The head of a stage light tilts on two short hollow shafts, one each side. Design the shaft; 4,000 a year are needed. Distances run along the tilt axis from the bearing's outer face, positive away from the head.

- Bearing 25 x 37 x 7 mm, from -7 to 0; its inner ring is 28.8 mm across outside.
- The bearing's housing leaves a 33 mm opening from -9 to -7.
- The head's side wall, 1.5 mm sheet, is at -21.5. Three M3 x 5 screws come through it from inside, on an 18.5 mm radius.
- A belt wheel seats at +13, centred on 25 mm, with three M3 screws on a 10 mm radius. They reach 5.5 mm in. It passes 1.35 Nm. Its lug meets the head's tilt stops, so the angle between wheel and head matters: both sets of three screws are evenly spaced, and the wheel's lie 30° anticlockwise of the wall's, seen from the wheel.
- Wires with plugs 10.8 mm over the corners go through the middle, and stock cable bushes for a 14 mm hole protect them.
- Radial load is 120 N at the side wall.

Everything here is round and the bearing seat must run true, so the stub is turned from free-cutting steel bar, then drilled, tapped and blackened.

The bore is 14 mm for the bushes, which also lets the plugs through. That leaves a 5.5 mm wall in the 25 mm shank. The M3 threads for the wheel fit into it with 1.5 mm of metal inside and 1 mm outside. They are 9 mm deep.

Behind the bearing a 28.5 mm shoulder backs the inner ring without reaching past it, and clears the housing's opening by more than 2 mm all round. A flange, 45 mm across and 4 mm thick, lies on the head's wall and holds its three threads.

Strength does not decide the size: 120 N on an 18 mm lever from the bearing's middle gives 2,160 N mm, and the hollow shank's 1,380 mm³ takes that with under 2 MPa.

CAD program (CadQuery, mm):

```python
"""Tilt stub."""

import cadquery as cq

PITCH = {2.5: 0.45, 3: 0.5, 4: 0.7}
SHAFT_END = 13
SHAFT_D, SHAFT_BORE, BORE_CHAMFER, FLANGE_D = 25, 14, 0.4, 45  # the bore passes the harness's plugs, which are 10.8 over their corners
ARM_X = 92
TILT_BEARING = (37, 7, 28.8)  # 6805
CHASSIS_X, STUB_SHOULDER_D, STUB_FLANGE = 70.5, 28.5, 4
STUB_LENGTH = ARM_X - CHASSIS_X


def spun(*points):
    """A solid of revolution about z through (r, z) points."""
    return cq.Workplane("XZ").polyline(points).close().revolve(360, (0, 0), (0, 1))


def tapped(places, d, depth):
    """Blind threads, drilled three pitches deeper."""
    core, drilled = (d - PITCH[d]) / 2, depth + 3 * PITCH[d]
    hole = spun((0, 0), (d / 2, 0), (d / 2, -depth), (core, -depth), (core, -drilled), (0, -drilled - 0.6 * core))
    return places.eachpoint(lambda loc: hole.val().moved(loc), useLocalCoordinates=True)


THREAD_DEPTH = 9


def shaft_profile(seat, shoulder_d, length, flange):
    r, shoulder, rim, bore = SHAFT_D / 2, shoulder_d / 2, FLANGE_D / 2, SHAFT_BORE / 2
    return [(bore + BORE_CHAMFER, SHAFT_END), (r - 0.3, SHAFT_END), (r, SHAFT_END - 0.3), (r, -seat), (shoulder, -seat), (shoulder, flange - length),
            (rim - 0.5, flange - length), (rim, flange - length - 0.5), (rim, 0.5 - length), (rim - 0.5, -length),
            (bore + BORE_CHAMFER, -length), (bore, BORE_CHAMFER - length), (bore, SHAFT_END - BORE_CHAMFER)]


TILT_STUB = shaft_profile(TILT_BEARING[1], STUB_SHOULDER_D, STUB_LENGTH, STUB_FLANGE)

wheel_holes = cq.Workplane("XY", origin=(0, 0, SHAFT_END)).polarArray(10, 90, 360, 3)
stub_holes = (
    cq.Workplane("XY", origin=(0, 0, -STUB_LENGTH))
    .polarArray(18.5, 60, 360, 3)
    .circle(3 / 2)
    .extrude(2 * STUB_FLANGE)
)

result = spun(*TILT_STUB).cut(tapped(wheel_holes, 3, THREAD_DEPTH)).cut(stub_holes)
```
